A toy robot's leg hangs on this pivot, which also couples it to the other leg. Datum: the hip axis at the robot's middle plane, x outward.
- Turns +-8 degrees in two pelvis bearings: one at x 4.7 to 6.8, 16.2 mm across, and one at x 25.2 to 27, which narrows outward from 16.07 to 16.04 mm. The pelvis is in a front and a back half, which close round the axis.
- A wall in the pelvis's front half at x 19.4 to 21.2, open 16.2 mm round the axis, must keep the leg from pulling out.
- Fixed for good in the thigh, whose wall starts at x 29.7; the room in it ends at x 47.
- Works a rocker fork 10.2 mm wide and 3.8 mm thick, centred 23 mm below the axis at x 9. The fork turns about a vertical axis at x 0.
- Worst load: 370 N fore and aft at the fork, or 8.5 N m about the hip.
- A motor lead must pass through, with its plug 9 mm across the corners.
- Dry, indoors; 120,000 a year.

Pivot, lever and lead duct are one ABS moulding, so no joint between lever and shaft has to carry 8.5 N m.

- The lever is 4 mm thick and ends in a slice of a 10 mm ball, which stays in the fork as the fork turns. It widens from 8.4 mm at 2.7 mm above the ball's middle to 17 mm at 4 mm above it, and stays 17 mm wide up to the sleeve. From 7 mm above the ball's middle it is 6 mm thick, to x 13. In mid-stride the weakest section is where it begins to widen: 370 x 2.7/47 = 21 MPa, against about 40 at yield.
- The end of a stride sets this shape. The fork has then turned 19.6 degrees and also pushes the ball sideways, with 370 x tan 19.6 = 132 N. A lever 4 mm thick all the way, which widens evenly to 17.1 mm at the sleeve, would bear 370 x 13.9/195 + 132 x 13.9/46 = 66 MPa there, 13.9 mm above the ball's middle. This one bears 370 x 13.9/289 + 132 x 13.9/102 = 36 MPa there. Its weakest section is where it begins to widen: 370 x 2.7/47 + 132 x 2.7/22.4 = 37 MPa, just under yield. It can't begin lower, because it clears the top of the fork by only 0.4 mm at the end of a stride.
- The shaft is 16 mm across with a 10 mm bore, which leaves the plug 1 mm.
- An 18.2 mm sleeve between x 7 and 19.2 makes the shoulders. They stop against the pelvis walls with 0.2 mm of play at each end.
- The thigh end tapers by 0.6 degrees and has a flat over its last 10 mm, which sets the lever's angle. Cement round some 17 mm of length carries the torque at about 1.2 MPa.

The mould parts through the middle of the ball, at x 9. The bore is cored from both ends and is narrowest there. The lever's 6 mm part cools slowest and may sink a little, which does no harm there.

The model, in build123d:

```python
"""Hip journal."""

import math
from build123d import *

X = Vector(1, 0, 0)
Z = Vector(0, 0, 1)
RIB_DRAFT = 0.6
PIN_DRAFT = 0.55


def both(half):
    """A whole outline from the half of it that lies on the plus side."""
    return [*half, *((-u, *rest) for u, *rest in reversed(half) if u)]


JOURNAL, JOURNAL_BORE, JOURNAL_FLAT, JOURNAL_SLEEVE, JOURNAL_X = 16, 10, 7, 18.2, (4, 7, 19.2, 47)  # the bore passes a motor's plug, JST PHR-3, 9 across its corners
LEVER_X, LEVER, LEVER_BALL, LEVER_ARM = 9, 23, 10, [(4.2, 0), (4.2, 2.7), (8.5, 4), (8.5, 21.5)]  # the arm's half width, and height over the ball
LEVER_STEP = (7, 13)  # from this height over the ball the arm is thicker, out to this x, for the fork's sideways push


def tan(degrees):
    return math.tan(math.radians(degrees))


def inset(corners, by):
    """An outline moved inward; by is one distance, or one for each side."""
    points = [complex(*c[:2]) for c in corners]
    count = len(points)
    by = by if isinstance(by, list) else [by] * count
    turn = 1 if sum((points[k - 1].conjugate() * points[k]).imag for k in range(count)) > 0 else -1
    moved = []
    for k, (point, corner) in enumerate(zip(points, corners)):
        a, b = (d / abs(d) for d in (point - points[k - 1], points[(k + 1) % count] - point))
        bend = (a.conjugate() * b).imag
        shift = (b * by[k - 1] - a * by[k]) * turn / bend if abs(bend) > 1e-9 else a * 1j * turn * by[k]
        radius = max(corner[2] - by[k] * turn * math.copysign(1, bend), 0.3) if len(corner) > 2 and corner[2] else 0
        moved.append(((point + shift).real, (point + shift).imag, radius))
    return moved


def outline(corners, place):
    """A closed wire through corners (u, v, radius); place(u, v) gives the point in space."""
    points, edges, ends = [complex(*c[:2]) for c in corners], [], []
    at = lambda p: place(p.real, p.imag)
    for k, (point, corner) in enumerate(zip(points, corners)):
        a, b = (d / abs(d) for d in (points[k - 1] - point, points[(k + 1) % len(points)] - point))
        radius, half = corner[2] if len(corner) > 2 else 0, math.acos(max(-1, (a.conjugate() * b).real)) / 2
        reach = radius / math.tan(half)
        ends.append((point + a * reach, point + (a + b) / abs(a + b) * radius * (1 / math.sin(half) - 1) if radius else None, point + b * reach))
    for k, (start, middle, end) in enumerate(ends):
        edges.append(Edge.make_line(at(ends[k - 1][2]), at(start)))
        if middle is not None:
            edges.append(Edge.make_three_point_arc(at(start), at(middle), at(end)))
    return Wire(edges)


def across(axis, level):
    """Places an outline square to an axis: side outlines along X, front outlines along Y, plans along Z."""
    return lambda u, v: Vector(level, u, v) if axis.X else Vector(u, level, v) if axis.Y else Vector(u, v, level)


def prism(corners, axis, start, end, draft=0):
    """An outline extruded from start to end along an axis, narrowing toward end by the draft."""
    if not draft:
        return Solid.extrude(Face(outline(corners, across(axis, start))), across(axis, end - start)(0, 0))
    return Solid.make_loft([outline(inset(corners, by), across(axis, level)) for by, level in ((0, start), (tan(draft) * abs(end - start), end))], True)


def box(u0, u1, v0, v1, radius=0):
    return [(u0, v0, radius), (u1, v0, radius), (u1, v1, radius), (u0, v1, radius)]


def turned(profile, at=(0, 0, 0), axis=Z, grow=0):
    """A profile of (radius, height, corner radius) revolved about an axis."""
    corners = inset([(0, profile[0][1]), *profile, (0, profile[-1][1])], [-grow] * (len(profile) + 1) + [0])
    spoke = Plane((0, 0, 0), z_dir=axis).x_dir.rotate(Axis((0, 0, 0), axis), 37)
    return Solid.revolve(Face(outline(corners, lambda r, h: Vector(at) + spoke * max(r, 0) + axis * h)), 360, Axis(at, axis))


def rod(diameter, at, axis, start, end, draft=0):
    """A round pin from start to end along an axis through at, narrowing toward end by the draft."""
    return turned([(diameter / 2, start), (diameter / 2 - tan(draft) * abs(end - start), end)], at, axis)


def journal_end(grow=0):
    """The hip journal's end in the thigh, slightly tapered, with its flat; from the robot's middle plane."""
    start, end = JOURNAL_X[2], JOURNAL_X[3] + 2 * grow
    return rod(JOURNAL + 2 * grow, (0, 0, 0), X, start, end, RIB_DRAFT) - prism(box(-JOURNAL, JOURNAL, JOURNAL_FLAT + grow, JOURNAL), X, end - 10, end + 1, -RIB_DRAFT)


(start, lever, shoulder, end), r, sleeve = JOURNAL_X, JOURNAL / 2, JOURNAL_SLEEVE / 2
with BuildPart() as journal:
    add(Solid.make_sphere(LEVER_BALL / 2, Plane((LEVER_X, 0, -LEVER), z_dir=X)))
    add(prism(box(-10, 10, -40, 0), X, lever, 2 * LEVER_X - lever), mode=Mode.INTERSECT)
    add(prism(both([(half, high - LEVER) for half, high in LEVER_ARM]), X, lever, 2 * LEVER_X - lever))  # the lever that works the rocker
    add(prism(box(-LEVER_ARM[-1][0], LEVER_ARM[-1][0], LEVER_STEP[0] - LEVER, LEVER_ARM[-1][1] - LEVER), X, LEVER_X, LEVER_STEP[1]))  # its thicker part
    add([turned([(r - 0.5, start), (r - 0.03, start + 0.5), (r, lever), (sleeve - 0.02, lever), (sleeve, LEVER_X), (sleeve - 0.11, shoulder)], axis=X), journal_end()])
    add([rod(JOURNAL_BORE, (0, 0, 0), X, LEVER_X, far, -PIN_DRAFT) for far in (0, end + 1)], mode=Mode.SUBTRACT)  # the motor's lead runs through

result = journal.part
```
